Electricians open the top of a robot's connector box to reach the cables, through an opening of 140 × 215 mm. The cables carry up to 400 V, and the steel box is earthed. The cover for it rests on a foam seal, which steel spacer rings hold at 2 mm. Eight M6 threads surround the opening, at ±86 mm across its short side and at ±40 and ±128 mm along its long side. The top of the box is 252 mm by 334 mm. It must meet IP54 and survive being taken off many times. 120 a year.

Sealing decides the size. At 196 × 280 mm the lid overlaps the opening by 28 mm at the sides and about 32 mm at the ends, so the foam has a continuous band inside the screws. It also stays within the flat top of the box.

The sheet is 3 mm DC01 steel. Along the long sides the screws are 80 to 88 mm apart, and across the ends 172 mm; the sheet must stay flat over that longest gap to keep the foam squeezed. The spacer rings stop the screws from bending it, however hard they are tightened.

The holes are 6.6 mm for M6. Corners have a 10 mm radius, which is kinder to hands and to the coating.

A flat part with plain holes needs only laser cutting, followed by black powder coating.

With plain screws the lid would have no sure path to earth: the coating insulates it from the screws and rings, and a damaged cable could make it live. Two screws at opposite corners therefore each get a toothed M6 contact washer under the head, which bites through the coating to the steel and earths the lid through the box's threads. One washer makes the path and the second is its reserve. Both must go back each time the lid is closed, and be replaced once their teeth are blunt.

CAD program (CadQuery, mm):

```python
"""Box lid."""

import cadquery as cq

CLEAR = {3: 3.4, 4: 4.5, 5: 5.5, 6: 6.6, 8: 9, 10: 11, 12: 13.5, 16: 17.5}  # ISO 273 medium


def corners(u, v, about=(0, 0)):
    return tuple((about[0] + a * u, about[1] + b * v) for a, b in ((1, 1), (-1, 1), (-1, -1), (1, -1)))


SHEET = 3
LID = (196, 280)
LID_HOLES = corners(86, 128) + corners(86, 40)

# toothed contact washers under two of its screws bite through the coating and earth it
result = (
    cq.Workplane("XY")
    .rect(*LID)
    .extrude(SHEET)
    .edges("|Z")
    .fillet(10)
    .faces(">Z")
    .workplane(origin=(0, 0, SHEET))
    .pushPoints(LID_HOLES)
    .hole(CLEAR[6])
)
```
